Two of these side frames, 1,000 a year, carry a gripper's link pins and guide its crosshead. Heights count from the motor plate's top, sideways positions from the screw's axis, depths from the middle plane.

- Link pins: 4 mm, ending 15 mm deep in a 0.3 mm chamfer, at ±16.2 mm, height 38.8 mm, and ±30.2 mm, height 22.1 mm. Thrust washers end 9.6 mm deep. Loads reach 190 N at each upper pin and 500 N at each lower one.
- Crosshead: 42.2 mm wide to a depth of 8.85 mm, then 21.8 mm wide to its faces, 12.1 mm deep. Its top is at 27.15 mm when it must stop. It drops 9.7 mm from there. Its pins, with clips 7 mm across, sit at ±15.7 mm, 5.4 mm below its top, and end 11 mm deep. Its key is 8 mm wide and 29 mm long, starts 15.4 mm below the crosshead's top, reaches 14.8 mm deep and needs close guidance.
- Nut flange: 16 mm wide, on top of the crosshead.
- Motor plate: a notch 19.7 mm wide, open down to the motor's face 8 mm below, its floor 12.5 mm from the middle plane, with M3 threads at ±6 mm, 3 mm down. Motor screw heads, 5.5 mm across and 3 mm high, stand at ±13 mm, 13 mm deep.
- Housing: starts 17.2 mm deep. Between the upper pins, its roof starts at 41.8 mm, but is cut away to a radius of 5.3 mm round each of them.

Each cheek passes 175 N down into the plate.

Pins, guide and stop must agree with each other, so one piece of 6061 holds all three. It is milled, reamed and hard-anodised.

The outer face lies 17 mm deep. The metal is 7.35 mm thick round the pins and 4.5 mm behind the crosshead, but only 2.3 mm under the outer pockets there and 2.05 mm behind the key's way. A lower pin presses 500 N on about 4.75 mm of bore between the chamfers, or 26 MPa. The bores are held to a zone of 0.02 mm, because the pins also bring the two cheeks' ways into line.

The way is 8.04 mm wide, which gives the key 0.04 mm of play, and runs out through the top. The recess for the crosshead ends in a shoulder at 27.15 mm: that is the stop.

Two feet, 45 mm across, stand on the plate and take thrust and tilt. The stem between them only locates and takes the screws. Arches 6.4 mm wide clear the motor screws. Two 8.5 mm holes give access to the crosshead's pin clips, and shallow outer pockets save weight.

CAD program (FreeCAD, mm):

```python
"""Cheek. Its outer face lies on z = 0, and the middle plane on z = -17. The motor plate's top is at y = 61.7."""

from math import asin, cos, degrees, radians, sin, sqrt, tan
import FreeCAD as App
import Part
from FreeCAD import Vector

LEAD_IN = 0.3
M3 = 3
CLEAR = {M3: 3.4}
OPENING = 90
A, B = Vector(16.2, 100.5, 0), Vector(30.2, 83.8, 0)
LINK_L, CRANK_L, COUPLER_L = 55, 24, 36
F_X = 15.7
LINK_W, BAR_T, CORE_T = 10, 4, 8  # carriers and couplers are the cores between each pair of bars
BUSH_FLANGE_T, END_PLAY = 0.75, 0.2
BAR_IN = CORE_T / 2 + BUSH_FLANGE_T + END_PLAY / 2
BAR_OUT = BAR_IN + BAR_T
TIP_BOTTOM = 7
TIP_L = 40
TIP_T = 6
TIP_POCKET = 3.2
PAD_T = 2.5
TOE_IN = 0.3  # the fingers lean in by what the pivots' play gives back under the grip, so the pads shut tips first and then flat
PAD_SEAT = LINK_W / 2 + TIP_T - TIP_POCKET
PAD_REACH = (PAD_SEAT + PAD_T) * cos(radians(TOE_IN)) + (TIP_BOTTOM + TIP_L) * sin(radians(TOE_IN))
OPEN_ANGLE = degrees(asin((OPENING / 2 + PAD_REACH - A.x) / LINK_L))
SHUT_ANGLE = degrees(asin((PAD_REACH - A.x) / LINK_L))


def linkage(angle):
    """The links A-C and B-D carry a finger, and a coupler joins E on the link B-D to F on the crosshead.

    Gives F with the links leaning outward by this angle.
    """
    along = Vector(sin(radians(angle)), cos(radians(angle)), 0)
    e = B + along * CRANK_L
    return Vector(F_X, e.y - sqrt(COUPLER_L**2 - (e.x - F_X) ** 2), 0)


F = linkage(OPEN_ANGLE)
F_SHUT = linkage(SHUT_ANGLE)
STROKE = F.y - F_SHUT.y
PIN_D = 4
MOTOR_Z = 53.7
MOTOR_PITCH = 26
HEAD_H = 10.8
HEAD_W = 24.2
HEAD_GAP = 0.4
GUIDE_L, GUIDE_W, GUIDE_T = 29, 8, 4
GUIDE_RISE = 4.5
GUIDE_SUNK = 1.3
GUIDE_SEAT = HEAD_W / 2 - GUIDE_SUNK
WAY_PLAY, WAY_FLOOR_GAP, WAY_OVERRUN, WAY_R = 0.04, 0.15, 0.5, 2.2
WAY_FLOOR = GUIDE_SEAT + GUIDE_T + WAY_FLOOR_GAP
PLATE_T = 8
PLATE_TOP = MOTOR_Z + PLATE_T
CHEEK_IN = HEAD_W / 2 + HEAD_GAP
CHEEK_BOSS, CHEEK_OUT = BAR_OUT + BUSH_FLANGE_T + END_PLAY / 4, 17
FOOT_X, ARCH_W, ARCH_H = 22.5, 6.4, 5.2  # an arch over each motor screw parts foot and stem
STEM_W = MOTOR_PITCH - ARCH_W
STEM_END = MOTOR_Z + 0.3  # clear of the motor's face, so that only the feet set the cheek's height
CHEEK_TOP = 102  # its blends into the lobes at A pass under the housing's roof
CHEEK_BLEND_R, CHEEK_FLARE = 4.5, 30
LOBE, LOBE_R = B + Vector(-2.2, 1, 0), 6  # the cheek's shoulder round B
SADDLE = 4.5  # from the line A-B to the cheek's edge between its two lobes
WELL_X, NUT_WAY_X = 23, 8.4  # room for the crosshead and for the nut's flange
STOP_Z = F.y + HEAD_H / 2  # the crosshead homes against this shoulder
CLIP_WINDOW_D = 8.5  # gives access to the clips of the crosshead's pins
CHEEK_SCREW_X, CHEEK_SCREW_Z = 6, MOTOR_Z + 5
CHEEK_SPOT_D = 6
CHEEK_SPOT_DEPTH = 1.4
CHEEK_POCKET, CHEEK_POCKET_DEPTH = [(7, 69.5, 4.5), (26.5, 81.5, 4.5), (7, 102, 4.5)], 2.2  # on each side of the way, saves weight
BODY_H = 106.5
POCKET_R = 4.2
SIDES = (1, -1)


def pair(p):
    return [(s * p.x, p.y) for s in SIDES]


CHEEK_SCREWS = pair(Vector(CHEEK_SCREW_X, CHEEK_SCREW_Z, 0))


def line(a, b):
    return Part.LineSegment(a, b).toShape()


def arc(a, b, c):
    return Part.Arc(a, b, c).toShape()


def rounded(corners):
    """A polygon through (x, y, corner radius)."""
    points = [Vector(x, y, 0) for x, y, r in corners]
    ends, arcs = [], []
    for i, (x, y, r) in enumerate(corners):
        p = points[i]
        if not r:
            ends.append((p, p))
            arcs.append(None)
            continue
        back = (points[i - 1] - p).normalize()
        ahead = (points[(i + 1) % len(points)] - p).normalize()
        half = back.getAngle(ahead) / 2
        start, end = p + back * (r / tan(half)), p + ahead * (r / tan(half))
        middle = p + (back + ahead).normalize() * (r / sin(half) - r)
        ends.append((start, end))
        arcs.append(arc(start, middle, end))
    edges = []
    for i in range(len(corners)):
        edges.append(line(ends[i - 1][1], ends[i][0]))
        if arcs[i]:
            edges.append(arcs[i])
    return Part.Face(Part.Wire(edges))


def symmetric(right):
    """The same, from its right half, listed upward."""
    return rounded(right + [(-x, y, r) for x, y, r in reversed(right)])


def prism(face, top, bottom):
    return face.translated(Vector(0, 0, top)).extrude(Vector(0, 0, bottom - top))


def holes(places, d, depth):
    """Cylinders from the outer face down."""
    return [Part.makeCylinder(d / 2, depth, Vector(x, y, -depth)) for x, y in places]


def cheek_body():
    along = (B - A).normalize()
    out = Vector(-along.y, along.x, 0)
    edge = out * SADDLE
    flare = radians(CHEEK_FLARE)
    under = LOBE + Vector(LOBE_R * sin(flare), -LOBE_R * cos(flare), 0)
    hip = Vector(FOOT_X, under.y - (under.x - FOOT_X) * tan(flare), 0)

    # where the saddle and the top meet the lobes
    lobe_r = LINK_W / 2
    to_lobe = LOBE - A
    half_chord = sqrt(LOBE_R**2 - (SADDLE - to_lobe.dot(out)) ** 2)
    saddle_low = A + edge + along * (to_lobe.dot(along) - half_chord)
    saddle_high = A + edge + along * sqrt(lobe_r**2 - SADDLE**2)
    top = Vector(A.x - sqrt(lobe_r**2 - (CHEEK_TOP - A.y) ** 2), CHEEK_TOP, 0)

    arch_x = MOTOR_PITCH / 2
    arch_top = PLATE_TOP + ARCH_H
    arch_spring = arch_top - ARCH_W / 2

    def side(s):
        """One side's edges, from the stem's end up to the top."""
        p = [Vector(s * q.x, q.y, 0) for q in (
            Vector(STEM_W / 2, STEM_END, 0),
            Vector(STEM_W / 2, arch_spring, 0),
            Vector(arch_x, arch_top, 0),
            Vector(arch_x + ARCH_W / 2, arch_spring, 0),
            Vector(arch_x + ARCH_W / 2, PLATE_TOP, 0),
            Vector(FOOT_X, PLATE_TOP, 0),
            hip,
            under,
            LOBE + Vector(LOBE_R, 0, 0),
            saddle_low,
            saddle_high,
            A + Vector(0, lobe_r, 0),
            top,
        )]
        return [
            line(p[0], p[1]),
            arc(p[1], p[2], p[3]),
            line(p[3], p[4]),
            line(p[4], p[5]),
            line(p[5], p[6]),
            line(p[6], p[7]),
            arc(p[7], p[8], p[9]),
            line(p[9], p[10]),
            arc(p[10], p[11], p[12]),
        ]

    edges = side(1)
    edges.append(line(top, Vector(-top.x, top.y, 0)))
    edges.extend(reversed(side(-1)))
    edges.append(line(Vector(-STEM_W / 2, STEM_END, 0), Vector(STEM_W / 2, STEM_END, 0)))
    body = prism(Part.Face(Part.Wire(edges)), 0, CHEEK_BOSS - CHEEK_OUT)

    blends = []
    for e in body.Edges:
        c = e.CenterOfMass
        if any(abs(abs(c.x) - q.x) < 1e-4 and abs(c.y - q.y) < 1e-4 for q in (hip, saddle_low, saddle_high, top)):
            blends.append(e)
    return body.makeFillet(CHEEK_BLEND_R, blends)


def cheek_well():
    return symmetric([(WELL_X, MOTOR_Z - 2 * POCKET_R, 0), (WELL_X, STOP_Z, POCKET_R), (NUT_WAY_X, STOP_Z, 0), (NUT_WAY_X, BODY_H + POCKET_R, 0)])


def cheek_way():
    """It runs out through the cheek's top."""
    x = (GUIDE_W + WAY_PLAY) / 2
    y = F.y + GUIDE_RISE
    reach = GUIDE_L / 2 + STROKE + WAY_OVERRUN + WAY_R
    return symmetric([(x, y - reach, WAY_R), (x, y + reach, WAY_R)])


def cheek_pockets():
    return [rounded([(s * x, y, r) for x, y, r in CHEEK_POCKET]) for s in SIDES]


CHEEK_T = CHEEK_OUT - CHEEK_BOSS

cheek = cheek_body()
cheek = cheek.cut(prism(cheek_well(), CHEEK_IN - CHEEK_OUT, CHEEK_BOSS - CHEEK_OUT))
cheek = cheek.cut(prism(cheek_way(), WAY_FLOOR - CHEEK_OUT, CHEEK_IN - CHEEK_OUT))
for pocket in cheek_pockets():
    cheek = cheek.cut(prism(pocket, 0, -CHEEK_POCKET_DEPTH))
for hole in holes(pair(F), CLIP_WINDOW_D, CHEEK_T) + holes(pair(A) + pair(B), PIN_D, CHEEK_T):
    cheek = cheek.cut(hole)
cheek = cheek.removeSplitter()
rims = [e for e in cheek.Edges if isinstance(e.Curve, Part.Circle) and abs(2 * e.Curve.Radius - PIN_D) < 1e-4]
cheek = cheek.makeChamfer(LEAD_IN, rims)
for hole in holes(CHEEK_SCREWS, CLEAR[M3], CHEEK_T) + holes(CHEEK_SCREWS, CHEEK_SPOT_D, CHEEK_SPOT_DEPTH):
    cheek = cheek.cut(hole)

result = cheek.removeSplitter()
Part.show(result)
```
